Design the five-inch propeller for the two rotors of a racing quadcopter that turn anticlockwise from above; 3,000 are needed a year, and crashes use up more. It sits on a flat seat 13 mm across, on a 5 mm shaft that stands 13.7 mm above that seat. An M5 lock nut, 6.5 mm high with a 10.6 mm flange, clamps it and must fill the rest of the shaft. An equal rotor turns 132.7 mm away, and the camera cage comes within 68 mm of the axis. It should give 11 N standing at 24,000 rpm for no more than 0.12 N·m, and hold together at 30,000 rpm in fast flight.

Crashes call for a tough plastic, and the volume for a mould, so the propeller is injection moulded in polycarbonate.

Three blades sweep 129.5 mm, which leaves about 3 mm to the neighbouring disc. The pitch is 102 mm from a radius of 33 mm outward: 0.102 × 400 turns a second is 41 m/s at 24,000 rpm. Further in, even pitch would make the blade too steep for the hub's height, so it stays near 26° and eases off at the root.

The outer blade is 1.15 to 1.3 mm thick so that the melt reaches the tip. The root thickens to about 3 mm with a 0.7 mm fillet. Stress there at 30,000 rpm is put at about 35 MPa, an estimate still to be tested by spinning.

The hub is 13.2 mm across and 7.5 mm high, so the nut's nylon ring ends level with the shaft. Three pockets from below thin its wall against sink marks. Hub and bore have 0.6° of draft. The hub narrows toward its top, but under each blade toward its foot: the lower mould half shapes that side, and a hub that widened all the way down would catch on the steel by about 0.04 mm. Between the blades the two sides meet in a step of up to 0.1 mm, where the mould halves part. Thrust and torque are also to be tested.

CAD program (build123d, mm):

```python
"""Propeller anticlockwise."""

import functools
import math
from build123d import *

BLADES, HUB_D, HUB_H, PROP_BORE, HUB_DRAFT = 3, 13.2, 7.5, 5.1, 0.6
HUB_POCKET_R, HUB_POCKET_W, HUB_POCKET_ARC, HUB_POCKET_H = 4.4, 1.3, 50, 5
HUB_UNDER, HUB_UNDER_R, HUB_UNDER_OFF = [(-4.6, 0), (5.2, 0), (4.4, 3.9)], 6.55, 0.06  # the hub's side under a blade, as (y, z); its cone stands off the axis, to run out along the blade's slope
PITCH, STEEPEST = 102, 26  # the blade steepens inward at even pitch, until it fills the hub's height
ROOT_ANGLE, ROOT_TWIST, ROOT_FILLET = 17, 0.6, 0.7  # the root eases off into the hub: degrees on the axis, degrees a millimetre
BLADE = [(2, 4.3, -6, 5.6, 3.4, 1.7), (6.5, 4, -6.3, 5.7, 3, 1.3), (10, 4.1, -7.2, 6, 2.4, 0.8), (14, 4.5, -8.3, 6.5, 2, 0.5), (20, 5.1, -9.4, 6.8, 1.65, 0.35),
         (28, 5.3, -10, 6.7, 1.4, 0.35), (36, 5, -10.3, 6.2, 1.3, 0.35), (44, 4.2, -9.9, 5.3, 1.25, 0.35), (52, 2.5, -9.3, 4.8, 1.2, 0.35), (59, 0.5, -8.1, 4.2, 1.15, 0.35)]
WINGLET = [BLADE[-1], (62, -0.6, -7.6, 3.4, 1.15, 0.35), (63.3, -3.2, -7.8, 2.4, 1.2, 0.5), (64.2, -5.6, -8.4, 1.3, 1.2, 0.8)]
AEROFOIL = [(0.02, 0.45), (0.1, 0.82), (0.3, 1), (0.55, 0.94), (0.8, 0.72), (0.93, 0.44), (1, 0)]  # share of the chord, share of the thickness
CAMBER = 0.04  # rise of the mean line over the chord


def blade_slope(x):
    return min(PITCH / (2 * math.pi * x), math.tan(math.radians(min(STEEPEST, ROOT_ANGLE + ROOT_TWIST * x))))


def mean_line(row, share):
    """The point (y, z) of a blade section's mean line, at a share of the chord from the leading edge."""
    x, lead, trail, height = row[:4]
    return lead + (trail - lead) * share, height + (lead - trail) * share * (4 * CAMBER * (1 - share) - blade_slope(x))


def blade_section(row):
    """An aerofoil with a round nose, thickest at a third of its chord. One curve runs from the trailing edge along the lower face, round the nose and back."""
    thick, land = row[4:]
    stations = [(-1, *s) for s in reversed(AEROFOIL)] + [(0, 0, 0)] + [(1, *s) for s in AEROFOIL]
    points = [Vector(mean_line(row, share)) + (0, side * (thick * swell + land * share ** 2) / 2) for side, share, swell in stations]
    with BuildSketch(Plane.YZ.offset(row[0])) as section:
        with BuildLine():
            add(Edge.make_spline(points, parameters=[1 + side * math.sqrt(share) for side, share, _ in stations]))
            Line(points[0], points[-1])
        make_face()
    return section.sketch


@functools.cache
def make_propeller_anticlockwise():
    with BuildPart() as blade:
        loft([blade_section(row) for row in BLADE])
        loft([blade_section(row) for row in WINGLET], ruled=True)
    lean, low = HUB_H * math.tan(math.radians(HUB_DRAFT)), (Align.CENTER, Align.CENTER, Align.MIN)
    with BuildPart() as relief:  # the lower mould half shapes the hub under a blade, so that side narrows toward the foot
        with BuildSketch(Plane.YZ):
            Polygon(*HUB_UNDER, align=None)
        extrude(amount=HUB_D)
        with Locations((0, -HUB_UNDER_OFF)):
            Cone(HUB_UNDER_R, HUB_UNDER_R + lean, HUB_H, rotation=(0, 0, 180), align=low, mode=Mode.SUBTRACT)
    with BuildPart() as propeller:
        Cone(HUB_D / 2, HUB_D / 2 - lean, HUB_H, rotation=(0, 0, 48), align=low)
        with PolarLocations(0, BLADES):
            add(blade.part)
        fillet(propeller.edges(Select.NEW).sort_by(SortBy.LENGTH)[-BLADES:], ROOT_FILLET)
        with PolarLocations(0, BLADES):
            add(relief.part, mode=Mode.SUBTRACT)
        Cone(PROP_BORE / 2 + lean, PROP_BORE / 2, HUB_H, align=low, mode=Mode.SUBTRACT)
        with BuildSketch():
            for k in range(BLADES):
                with BuildLine(mode=Mode.PRIVATE) as middle:
                    CenterArc((0, 0), HUB_POCKET_R, (k + 0.5) * 360 / BLADES - HUB_POCKET_ARC / 2, HUB_POCKET_ARC)
                SlotArc(middle.edge(), HUB_POCKET_W)
        extrude(amount=HUB_POCKET_H, dir=(0, 0, 1), taper=1, mode=Mode.SUBTRACT)
    return propeller.part


result = make_propeller_anticlockwise()
```
